This part is the underside of a 600 mm raised floor tile, and 20,000 are needed a year. It is bonded under a 36 mm wood-based board whose finished underside is a 593.4 mm square. Measured from the tile's centre, the board has a 218 x 156 mm cutout with 7 mm corners, centred 6 mm right and 61 mm back; four round reliefs, 22 mm in diameter, lie 80 mm to either side and 71.5 mm to front and back of the cutout's centre. The board's edges and cutout are routed after bonding, with cutters that must not touch this part.

It rests on four flat steel pedestal heads, 90 mm across, centred on the corners of the 600 mm grid. It has to keep out damp, pass static charge to the heads and take about 90 N of tension per millimetre of width when the tile is loaded. The layers above leave 0.5 mm of the tile's thickness.

Tension, damp and electrical contact together point to metal, and galvanised DX51D steel covers all three at low cost. At 0.5 mm thick, 90 N/mm gives 180 MPa. That is high for a forming grade, so it has to be proved in a load test.

The outline is a 591.4 mm square, 1 mm behind the board's foot on every side, which keeps the sizing cutter off the steel. Its edge lies 4.3 mm inside the grid line, so each pedestal head still has about 40 mm of bearing in both directions.

The window is a plain 220 x 167 mm rectangle with 7 mm corners. It clears the cutout's ends and the reliefs by 1 mm without following their shape. Between the reliefs it leaves 5.5 mm of board bare, which needs sealing.

A flat part with one window suits stamping from coil: a compound die cuts outline and window in one stroke, so the window can locate the panel for routing.

CAD program (CadQuery, mm):

```python
"""Bottom sheet."""

from math import radians, tan
import cadquery as cq

GRID, JOINT = 600, 0.2  # the joint keeps the tile free between its neighbours
TILE = GRID - JOINT
UNDERCUT = 4  # degrees, so that the tile lifts clear of its neighbours
SHEET_T, SHEET_R, SETBACK = 0.5, 1, 1  # the cut steel edges stay behind the core's
CORE_T = 36
LAMINATE_T, BAND_T, GLUE = 1.5, 0.5, 0.1  # hot melt lies behind the band
SLOPE = tan(radians(UNDERCUT))
LAMINATE = TILE - 2 * (BAND_T + GLUE)
CORE = LAMINATE - 2 * LAMINATE_T * SLOPE
SHEET = CORE - 2 * (CORE_T * SLOPE + SETBACK)
GROMMET_AT = (6, 61)
WALL = 3
SKIRT_L, SKIRT_R = 209, 2.5  # inside, at the top of the plastic frame's skirt, which lines the board's cutout
CUTOUT_PLAY, RELIEF_D, RELIEF_PITCH = 1.5, 22, 143
CUTOUT_L = SKIRT_L + 2 * (WALL + CUTOUT_PLAY)
CUTOUT_R = SKIRT_R + WALL + CUTOUT_PLAY
WINDOW_L, WINDOW_W = CUTOUT_L + 2 * SETBACK, RELIEF_PITCH + RELIEF_D + 2 * SETBACK  # in the steel

window = (
    cq.Workplane("XY")
    .center(*GROMMET_AT)
    .rect(WINDOW_L, WINDOW_W)
    .extrude(SHEET_T)
    .edges("|Z")
    .fillet(CUTOUT_R)
)

result = (
    cq.Workplane("XY")
    .rect(SHEET, SHEET)
    .extrude(SHEET_T)
    .edges("|Z")
    .fillet(SHEET_R)
    .cut(window)
)
```
